Wheel body for a toy robot that drives on a table; a separate soft tyre goes round it. Datum: middle of the wheel, on its axle.

- Axle: 3 mm steel, knurled over the middle 12 mm and plain over the rest of the wheel's width. It is pressed in from one side and has to drive the wheel.
- Tyre: 22 mm wide, moulded with a 23.4 mm bore. It should be stretched by 2 to 4% to stay on.
- Housing: side walls 23.9 mm apart. The wheel must keep itself centred between them, without the tyre rubbing.
- Load: up to 50 N on the tyre when a child leans on the robot, and 0.17 N m when the wheel is held.
- 60,000 pieces a year.

I mould the wheel in ABS as a rim, one central web and a hub, all 1.5 to 2 mm thick so that it cools evenly and stays round.

The rim is 24 mm at its edges and 24.3 mm in the middle, which stretches the tyre by 2.6 to 3.8%. That slight crest is also the parting line. Both halves draw off it, and the gate mark ends up under the tyre.

The hub is 23.4 mm long, 0.7 mm past the rim on each side. Its ends touch the housing first, with 0.25 mm of play each way, and the tyre stays clear.

The tight bore, 2.96 mm, is only as long as the knurl. Toward both ends it opens to about 3.5 mm, which leads the axle in straight and shortens the press. At 0.17 N m the knurl's surface carries 113 N over 113 mm², about 1 MPa.

CAD program (CadQuery, mm):

```python
"""Wheel."""

import math
import cadquery as cq

TYRE_W = 22
WHEEL_D = 24
AXLE_D = 3
AXLE_PRESS = 0.04
WHEEL_HUB, WHEEL_HUB_W, WHEEL_SEAT, WHEEL_RIM, WHEEL_CREST = 6.4, 23.4, 12, 1.6, 0.15


def tan(degrees):
    return math.tan(math.radians(degrees))


def turned(points):
    """Revolves an outline of (r, z) about z."""
    return cq.Workplane("XZ").polyline(points).close().revolve(360, (0, 0, 0), (0, 1, 0))


def spoked(outside, hub, hub_w, wide, rim, web):
    """Both sides of the section of a wheel with a central web: from the rim's inside in to the hub, and back out."""
    side = [
        (outside - rim, wide / 2),
        (outside - rim - wide / 2 * tan(1), web / 2),
        (hub + hub_w / 2 * tan(1), web / 2),
        (hub, hub_w / 2),
    ]
    return side, [(r, -z) for r, z in side[::-1]]


r, hole = WHEEL_D / 2, (AXLE_D - AXLE_PRESS) / 2
upper, lower = spoked(r, WHEEL_HUB / 2, WHEEL_HUB_W, TYRE_W, WHEEL_RIM, WHEEL_RIM + 0.4)
lead_in = [(hole + 0.25, WHEEL_HUB_W / 2), (hole + 0.1, WHEEL_SEAT / 2 + 0.3), (hole, WHEEL_SEAT / 2)]
wheel = turned([
    (r + WHEEL_CREST, 0),
    (r, TYRE_W / 2),
    *upper,
    *lead_in,
    *((x, -z) for x, z in lead_in[::-1]),
    *lower,
    (r, -TYRE_W / 2),
])

result = wheel
```
